The thigh length of an exoskeleton must be adjustable over 120 mm between patients. Your part is fixed in the knee yoke and slides in the thigh sleeve. All heights are from the floor of the yoke's socket.

The socket is 15.91 mm in bore and 32 deep, with a 4 mm cross hole at height 10 that runs sideways. The sleeve's lower end stands anywhere from 46 to 166. Its first 100 mm are reamed to 16 H7, then it is 18 mm wide up to 219 mm above its end. A fixed M4 guide screw enters from the wearer's side, 38 mm above the sleeve's end, and its tip is 6 mm from the axis. It should stop the travel at both ends. The sleeve's lower end is slit, and an M6 screw there clamps the part at the chosen length.

The knee drive bends the part with up to 131 N m, fore and aft. Therapists read the setting in 5 mm steps. We build 120 a year.

Bending governs. A tube of 15.95 mm with an 8 mm bore, less the guide screw's slot, has I of about 2,960 mm⁴, so 131,000 × 7.98 / 2,960 = 353 MPa. That calls for quenched and tempered 42CrMo4, bought as tube. The bore removes a quarter of the weight and only 6 % of the stiffness.

The outside is ground to one size for both fits: 0.05 mm of play in the sleeve, and 0.04 mm of grip in the socket, which is warmed for assembly. A pin through the 4 mm hole secures it.

At 242 mm long, 76 mm stay in the reamed bore at the longest setting, and the top still clears the sleeve's upper end at the shortest.

A slot 4.2 mm wide and 124 long takes the guide screw, and its ends stop the travel. Slot, cross hole and the 0.3 mm deep scale marks all lie on the sides, where fore-and-aft bending stresses the tube least.

The 25 scale marks are all alike, and without figures a therapist would have to count them from the lowest to read a length. So every fourth mark has its length laser-marked, from 370 to 490 in steps of 20 mm, and no setting is more than three marks from a figure. The seven figures are 2.5 mm high and stand upright in the 3.5 mm gap below their marks: level with its mark, a figure would be half hidden by the sleeve's end at its own setting. They are lasered light into the blackened surface, with no raised edge to scrape the reamed bore.

CAD program (FreeCAD, mm):

```python
"""Thigh rod."""

import FreeCAD as App
import Part
from FreeCAD import Vector

THIGH_RANGE = (370, 490)
SLEEVE_END = -270
GUIDE_D = 4
GUIDE_Y = -232
ROD_D = 16
ROD_WALL = 4
ROD_L = 242
ROD_SEAT = 54
ROD_PIN = 10
ROD_PLAY, SCALE_STEP = 0.05, 5
KEYWAY_W, KEYWAY_FLOOR = GUIDE_D + 0.2, 5.5  # its ends stop the length setting
TICK_W, TICK_L, TICK_DEPTH = 1.5, 10, 0.3


def keyway(w, length, z, floor):
    """The guide screw's round-ended slot, on the +X side, which faces the wearer."""
    low, high = z - (length - w) / 2, z + (length - w) / 2
    a, b = Vector(floor, -w / 2, low), Vector(floor, w / 2, low)
    c, d = Vector(floor, w / 2, high), Vector(floor, -w / 2, high)
    outline = Part.Wire([
        Part.Arc(a, Vector(floor, 0, z - length / 2), b).toShape(),
        Part.LineSegment(b, c).toShape(),
        Part.Arc(c, Vector(floor, 0, z + length / 2), d).toShape(),
        Part.LineSegment(d, a).toShape(),
    ])
    return Part.Face(outline).extrude(Vector(w, 0, 0))


def rod_keyway(lengths):
    """The guide screw meets its ends at the shortest and the longest setting."""
    return keyway(KEYWAY_W, lengths[1] - lengths[0] + GUIDE_D, sum(lengths) / 2 - ROD_SEAT + GUIDE_Y, KEYWAY_FLOOR)


def rod_ticks(lengths):
    """Where the sleeve ends at each step of the setting."""
    return [length + SLEEVE_END - ROD_SEAT for length in range(lengths[0], lengths[1] + 1, SCALE_STEP)]


lengths = THIGH_RANGE

key, r = rod_keyway(lengths), (ROD_D - ROD_PLAY) / 2
tube = Part.makeCylinder(r, ROD_L)
tube = tube.cut(Part.makeCylinder(ROD_D / 2 - ROD_WALL, ROD_L))
tube = tube.cut(key)
for z in rod_ticks(lengths):  # length scale, where the drive does not bend it; from the lowest, every fourth mark has its length lasered below it
    tube = tube.cut(Part.makeBox(2 * TICK_DEPTH, TICK_L, TICK_W, Vector(-r - TICK_DEPTH, -TICK_L / 2, z - TICK_W / 2)))
tube = tube.cut(Part.makeCylinder(2, ROD_D, Vector(ROD_D / 2, 0, ROD_PIN), Vector(-1, 0, 0)))

result = tube
Part.show(result)
```
